Throwing reels spin between upright stands on the robot's middle frame. This note covers the plain upright, of which the robot uses six; we build one robot a year.

Take the top of the frame's cross tube as zero height. The post stands on that tube, which is 25.4 mm square 6063. A ramp bearer of 19 mm square tube is welded to one side, about 41 mm up.

The reel's bearing plate, 44 mm high, lies flat on one face with its middle at 317.3 mm. One M5 bolt clamps it there, passing right through the post. The plate slides up and down under this bolt to tension a chain, so the clamping must be firm.

Allow 100 N sideways at the bolt. Balls pass close by, so nothing should stick out above the plate.

100 N at 317 mm bends the post's foot by 32 N m. In 25.4 mm square tube with a 1.5 mm wall that is 29 MPa, under half of what 6063-T6 keeps beside a weld. The tube also matches the cross tube's width, so the foot is welded on full edges.

The post is 334.8 mm long and ends level with the plate's top edge when the plate is right down, 4.5 mm below mid-travel. A post of 339.3 mm, level with the plate at mid-travel, would then stand 4.5 mm above it, where nothing should stick out. The plate overhangs the shorter post by 4.5 mm at mid-travel and by 9 mm at most, when it is right up; the rest of its height has a flat face behind it.

A firmly tightened bolt would dent the thin walls. One wall therefore has a 10.3 mm hole, through which a sleeve slips in and bears on the inside of the far wall. The far wall has only the bolt's 5.5 mm hole.

The tube is sawn first and drilled after welding, in line with its neighbours, so that weld distortion doesn't shift the bearings.

CAD program (build123d, mm):

```python
"""Stand post. z is the height above the floor; the cross tube's top, the note's zero, is at z = 730.7."""

import math
from build123d import *

SIDES = (-1, 1)
LOW = (Align.CENTER, Align.CENTER, Align.MIN)
CUT = Mode.SUBTRACT
TUBE = 25.4
WALL = 1.5
HALF = TUBE / 2
M5_HOLE = 5.5
SLEEVE_HOLE = 10.3
FRONT_Y = -320
MOTOR_POST_Y = 26.5
MIDDLE_Z = 718
SIDE_RAIL_Z = 1085
MIDDLE_TOP = MIDDLE_Z + HALF
NOSE_Y = -351
TAIL_Y = 330
BASE_BACK = TAIL_Y + HALF
GUARD_BOLTS = (-50, 50)
CLOTH = 1
STUB_BOLTS, SIDE_BOLTS = (-73, 55), (-120, 120)
SIDE_BOARD = BASE_BACK - NOSE_Y + HALF + CLOTH
SIDE_BOARD_Y = NOSE_Y - HALF + SIDE_BOARD / 2
CASE_BOLT = (51, 64)
DRIVE_Y = -100
STAND_Y = (-230, -78)
STAND_TOP = 1065.5  # level with the bearing plate's top edge when the plate is right down
REEL_Z = 1048
REEL_GEARBOX = (STAND_Y[1] - CASE_BOLT[1], 801)
HOPPER_Z = 1222
HOPPER_SLOPE = 15
HOPPER_RUN = (MOTOR_POST_Y - FRONT_Y) / math.cos(math.radians(HOPPER_SLOPE))
HOPPER_REAR_Z = HOPPER_Z - HOPPER_RUN * math.sin(math.radians(HOPPER_SLOPE))
FRONT_BOLTS, BRACKET_BOLTS = (-300, -100, 100, 300), (-275, -247)
BOLTED = {
    "Deck front tube": FRONT_BOLTS,
    "Middle front tube": FRONT_BOLTS,
    "Outer rail": [SIDE_BOARD_Y + v for v in SIDE_BOLTS],
    "Front tie": STUB_BOLTS,
    "Deck rear tube": BRACKET_BOLTS,
    "Motor post": (MIDDLE_Z, SIDE_RAIL_Z, HOPPER_REAR_Z),
    "Deck rail": [DRIVE_Y + s * CASE_BOLT[1] for s in SIDES],
    "Outrigger rail": [DRIVE_Y + v for v in GUARD_BOLTS],
    "Front upright": (MIDDLE_Z, SIDE_RAIL_Z, HOPPER_Z),
    "Middle side tube": (FRONT_Y, MOTOR_POST_Y),
    "Side rail": (FRONT_Y, MOTOR_POST_Y),
    "Stand post": [REEL_Z],
    "Gearbox post": [REEL_Z] + [REEL_GEARBOX[1] + s * CASE_BOLT[0] for s in SIDES],
    "Hopper brace": (0, HOPPER_RUN),
}


def polar(r, angle):
    return Vector(r * math.cos(math.radians(angle)), r * math.sin(math.radians(angle)))


def cross_hole(d, z, r0, r1, angle=0):
    """A hole square to z, from r0 to r1 off the axis."""
    with Locations(Plane(polar(r0, angle) + (0, 0, z), z_dir=polar(1, angle))):
        Cylinder(d / 2, r1 - r0, align=LOW, mode=CUT)


def cross_slot(width, z, travel, x):
    """A slot along z in the tube's wall that begins at x."""
    with BuildSketch(Plane((x, 0, z), x_dir=(0, 0, 1), z_dir=(1, 0, 0))) as slot:
        SlotCenterToCenter(travel, width)
    extrude(slot.sketch, amount=WALL, mode=CUT)


def holes(d, stations):
    return [(d, z) for z in stations]


start = MIDDLE_TOP
end = STAND_TOP
through = ()
near = ()
beside = ()
bolted = holes(M5_HOLE, BOLTED["Stand post"])
across = ()
slots = ()
side = TUBE
wall = WALL

with BuildPart() as tube:
    with BuildSketch(Plane.XY.offset(start)):
        Rectangle(side, side)
        Rectangle(side - 2 * wall, side - 2 * wall, mode=CUT)
    extrude(amount=end - start)
    for d, z in (*through, *bolted):
        cross_hole(d, z, -side, side)
    for d, z in (*near, *[(SLEEVE_HOLE, z) for _, z in bolted]):
        cross_hole(d, z, 0, side)
    for d, z in beside:
        cross_hole(d, z, 0, side, 90)
    for d, z in across:
        cross_hole(d, z, -side, side, 90)
    for near_width, far_width, z, travel in slots:
        cross_slot(near_width, z, travel, side / 2 - wall)
        cross_slot(far_width, z, travel, -side / 2)

result = tube.part
```
